A rover's outer distance sensor looks forward and outward. This part joins its housing to the rail on the rover's front.

1. Datum: a point on the rail's flat top; x outward, y backward, z up.
2. The rail's top runs from y -12 to 6 and ends at x 18.5.
3. The housing is an elliptical block, 52 wide and 28 high. Its axis is level, passes over the datum at z 17, and points forward, turned 28° outward. The block fills 3.4 to 15.4 mm along the axis from the datum.
4. A circuit board behind the block reaches down to z 7.
5. Housing and sensor weigh about 20 g.
6. The part alone must set the sensor's direction and height.
7. Indoor use. Yearly need: one.

The housing's lowest line runs 3 mm above the rail, and its round underside gives no flat to glue. A saddle solves both. I rout it from 6 mm plywood, which stays 1 mm below the circuit board.

The saddle is the housing's own ellipse, 0.05 mm larger all round for glue, cut along an axis turned 28°. Laid in it, the housing can only slide along its axis, so direction and height come from the wood and need no jig. At its lowest the saddle leaves 2.95 mm of plywood.

The outline is 18 mm deep like the rail, so the whole underside is glued. It is 32.5 mm long. Its inner end runs parallel to the sensor's axis, and the rear inner corner is cut off.

The model, in CadQuery:

```python
"""Left pad. A saddle for the oval housing, which lies across it at the fan angle."""

from math import cos, radians, sin
import cadquery as cq

PLY = 9
WALL_H = 51
WHEEL_D, SLEEVE_D = 65, 38
AXLE_Z = WHEEL_D / 2
DECK = AXLE_Z - SLEEVE_D / 2  # top of the rover's floor
KEEL = DECK - PLY  # underside of that floor
RIM = KEEL + WALL_H  # top of the rover's walls and of the rail: the datum's height
OVAL_L = 52
OVAL_H = 28
OVAL_Z = 72.5
FAN = 28
PAD_T, PAD_GLUE = 6, 0.05
PAD_OUTLINE = ((-14.5, -12), (13.5, -12), (13.5, 6), (-7, 6), (-19, -3.5))  # about the datum; the housing's back is 3.4 further along its axis


def facing(x, y, z, angle):
    """A ranger's place: z looks ahead, turned toward +x by the angle, and y is up."""
    a = radians(angle)
    return cq.Plane(origin=(x, y, z), xDir=(cos(a), sin(a), 0), normal=(sin(a), -cos(a), 0))


oval = (
    cq.Workplane(facing(0, 0, OVAL_Z - RIM, FAN))
    .ellipse(OVAL_L / 2 + PAD_GLUE, OVAL_H / 2 + PAD_GLUE)
    .extrude(OVAL_L, both=True)
)
pad = cq.Workplane("XY").polyline(PAD_OUTLINE).close().extrude(PAD_T).cut(oval)

result = pad
```
